Needed: 3,000 pistons a year for a 10 mm air cylinder at up to 8 bar, with a stroke of 1.92 mm between two flat metal stops 13.5 apart. Measured from the lower stop, air enters through 0.4 mm holes in the bore's wall at 3.0 and 12.5. The piston carries a seal 10 x 6.5 x 1.4 and a magnet in two half rings, 9.5 x 6.1 x 2.5; an outside switch that senses 6 mm below its tip has to end under a screw whose edge is at 15. From above it meets a rod with a ground 3.97 shank and an M3 stud 5 long. They are joined inside the bore, where the piston can be reached only from below.

The stops and the stroke fix the length: 13.5 - 1.92 = 11.58 mm. Brass turns cleanly at this size and doesn't shield the magnet.

If the full diameter ran to both ends, it would stand 0.15 mm in front of the air holes and lie flat on the stops, where air is slow to get behind it. So there is a 7 mm boss on each face, 3.3 long below and 1.5 above, and both holes stay open.

The magnet's groove lies low, under the seal's. Its middle reaches 7.3 at the top of the stroke, so the switch ends at 13.3, which is 1.7 under the screw.

A pilot bore, 4 H7 by 2.5, centres the piston on the rod's shank, with the M3 thread below it. The rod then carries the 9.7 mm lands clear of the bore, and only the seal rubs. A slot 1.2 wide in the underside takes a screwdriver. It stops short of the blind thread, so no air leaks through.

The model, in build123d:

```python
"""Piston."""

import math
from build123d import *

M3 = (3, 0.5, 2.5)
DRILL_POINT = 140
LEAD = 0.3  # lead-in chamfers and broken edges
PIVOT_X = 5
BORE_D, BORE_END = 10, 20  # polished to Ra 0.3 after anodising
CLIP_Z = 1.5
ROD_SIZE = 4  # nominal, of the rod's shank and the piston's pilot bore
PISTON_SEAL_ID = 6.5
CLIP_T = 1
JAW_LEAN, JAW_SWING = 7, 20  # the rod swings two gripper jaws by a drive pin in their forks: each jaw's lean inward when closed, and its whole travel
FORK_SLOPE = 28  # the fork points down, which lengthens the lever to 5.6 with the jaws parallel
CLOSED_SLOPE = FORK_SLOPE + JAW_LEAN
FORK_OFFSET = PIVOT_X * math.sin(math.radians(CLOSED_SLOPE - JAW_SWING))  # open, the drive pin lies level with the pivots
STROKE, PARALLEL_DROP = (  # the drive pin under the pivots, with the jaws closed and parallel
    round((PIVOT_X * math.sin(slope) - FORK_OFFSET) / math.cos(slope), 2) for slope in map(math.radians, (CLOSED_SLOPE, FORK_SLOPE)))
PLUG_Z, PLUG_L = CLIP_Z + CLIP_T, 4
PISTON_Z = PLUG_Z + PLUG_L
PISTON_D, PISTON_L = BORE_D - 0.3, BORE_END - PISTON_Z - STROKE
BOSS_D, LOWER_BOSS, UPPER_BOSS = 7, 3.3, 1.5  # a boss on each face keeps the air holes open
MAGNET_GROOVE_Z, MAGNET_GROOVE_D, MAGNET_GROOVE_W = 4.1, 6, 2.6  # low, so that the switch ends under the screw
SEAL_GROOVE_Z, SEAL_GROOVE_W = 7.5, 1.8
PILOT_L = 2.5  # a bore of 4 H7 centres it on the rod's ground shank
PISTON_THREAD, PISTON_DRILL = 5.8, 6.6  # under the pilot bore
DRIVER_SLOT_W, DRIVER_SLOT_DEPTH = 1.2, 1
ON_BASE = (Align.CENTER, Align.CENTER, Align.MIN)


def half_section(points):
    """The (radius, z) outline of a round piece or bore, to revolve about z."""
    with BuildSketch(Plane.XZ) as section:
        Polygon(*points, align=None)
    return section.sketch


def groove(r, floor_d, z, width):
    """The four corners of a square groove, rising, in a round face of radius r."""
    return [(r, z), (floor_d / 2, z), (floor_d / 2, z + width), (r, z + width)]


def tapped_hole(thread, thread_depth, drill_depth):
    """A blind tapped hole from z = 0 down, ending in the drill's point."""
    r, core = thread[0] / 2, thread[2] / 2
    point = core / math.tan(math.radians(DRILL_POINT / 2))
    with BuildPart() as hole:
        revolve(half_section([(0, 0), (r, 0), (r, -thread_depth), (core, -thread_depth), (core, -drill_depth), (0, -drill_depth - point)]), Axis.Z)
    return hole.part


r, boss, pilot, top = PISTON_D / 2, BOSS_D / 2, ROD_SIZE / 2, PISTON_L - UPPER_BOSS
with BuildPart() as piston:
    revolve(half_section([
        (0, 0), (boss - LEAD, 0), (boss, LEAD), (boss, LOWER_BOSS), (r - LEAD, LOWER_BOSS), (r, LOWER_BOSS + LEAD),
        *groove(r, MAGNET_GROOVE_D, MAGNET_GROOVE_Z, MAGNET_GROOVE_W), *groove(r, PISTON_SEAL_ID, SEAL_GROOVE_Z, SEAL_GROOVE_W),
        (r, top - LEAD), (r - LEAD, top), (boss, top), (boss, PISTON_L - LEAD), (boss - LEAD, PISTON_L), (0, PISTON_L)]), Axis.Z)
    # pilot bore, and the thread under it
    with Locations((0, 0, PISTON_L)):
        CounterSinkHole(pilot, pilot + LEAD, PILOT_L, 90)
    with Locations((0, 0, PISTON_L - PILOT_L)):
        add(tapped_hole(M3, PISTON_THREAD, PISTON_DRILL), mode=Mode.SUBTRACT)
    # screwdriver slot, which also lets the air under the boss
    Box(BOSS_D, DRIVER_SLOT_W, DRIVER_SLOT_DEPTH, align=ON_BASE, mode=Mode.SUBTRACT)

result = piston.part
```
